Users change a robot's 1.85 kg battery by feel, so its right-hand runner needs a guide that finds it, leads it straight and keeps it down over bumps of 3 g. The guide stands on a flat shelf and is held by two M4 × 20 screws, 92 mm apart fore and aft, into spacers under the 2 mm shelf. From the midpoint between these screws, at the shelf's top, the pack's side is 12.5 mm inboard. Its runner sticks out to 6.5 mm inboard and is 5 mm high, and a second rib passes above, from 26 mm up. The pack comes through a frame whose inner face is 103 mm to the rear, with up to 2 mm of play in each direction, and stops 65.5 mm to the front. The hull's wall is 30.5 mm outboard. Sixty of this hand are needed a year.

The mouth decides the process. It has to widen sideways and upward at once, which is awkward to mill but free in a print. With 60 a year a mould isn't worth its cost, so I print it in PA12 powder, a tough nylon that slides well without grease.

A rebate along the lower inner edge, 6 mm deep and 5.4 mm high, takes the runner with 0.5 mm of play beside it and 0.4 mm above. The 5.6 mm of nylon over it holds the pack down; in a 3 g shock each side sees only about 27 N.

Over the first 16 mm the rebate opens by 5 mm sideways and 3 mm upward, more than the 2 mm by which the pack can be off line. The inner face leans back by the same 5 mm.

The rail is 160 mm long and 11 mm high. With the shelf's 2 mm, that leaves 7 mm of each screw in its spacer.

The part in CadQuery (millimetres):

```python
"""Battery rail. The right rail. Its mouth is a funnel for the battery's runner.

x points outboard from the screws' line, y forward, z up from the shelf's top.
The origin is 94 mm in front of the midpoint between the screws.
"""

import cadquery as cq

SPACER_Y = -94
SPACER_PITCH = 92
RAIL_Y, RAIL_H, RAIL_IN, RAIL_OUT, RAIL_REBATE = (-193, -33), 11, 12, 6.5, (6, 5.4)
RAIL_FLARE, RAIL_FLARE_L = (5, 3), 16  # aside and upward
CLEAR = {3: 3.4, 4: 4.5, 5: 5.5}

(rear, front), (deep, high), (aside, upward) = RAIL_Y, RAIL_REBATE, RAIL_FLARE
rail = (
    cq.Workplane("XY")
    .polyline([(aside - RAIL_IN, rear), (RAIL_OUT, rear), (RAIL_OUT, front), (-RAIL_IN, front), (-RAIL_IN, rear + RAIL_FLARE_L)])
    .close()
    .extrude(RAIL_H)
)
rebate = (
    cq.Workplane("XZ", origin=(-RAIL_IN, rear, 0))
    .rect(2 * (deep + aside), 2 * (high + upward))
    .workplane(offset=-RAIL_FLARE_L)
    .rect(2 * deep, 2 * high)
    .workplane(offset=rear + RAIL_FLARE_L - front)
    .rect(2 * deep, 2 * high)
    .loft(ruled=True, combine=False)
)
result = (
    rail.cut(rebate)
    .faces(">Z")
    .workplane(origin=(0, SPACER_Y, 0))
    .pushPoints([(0, -SPACER_PITCH / 2), (0, SPACER_PITCH / 2)])
    .hole(CLEAR[4])
)
```
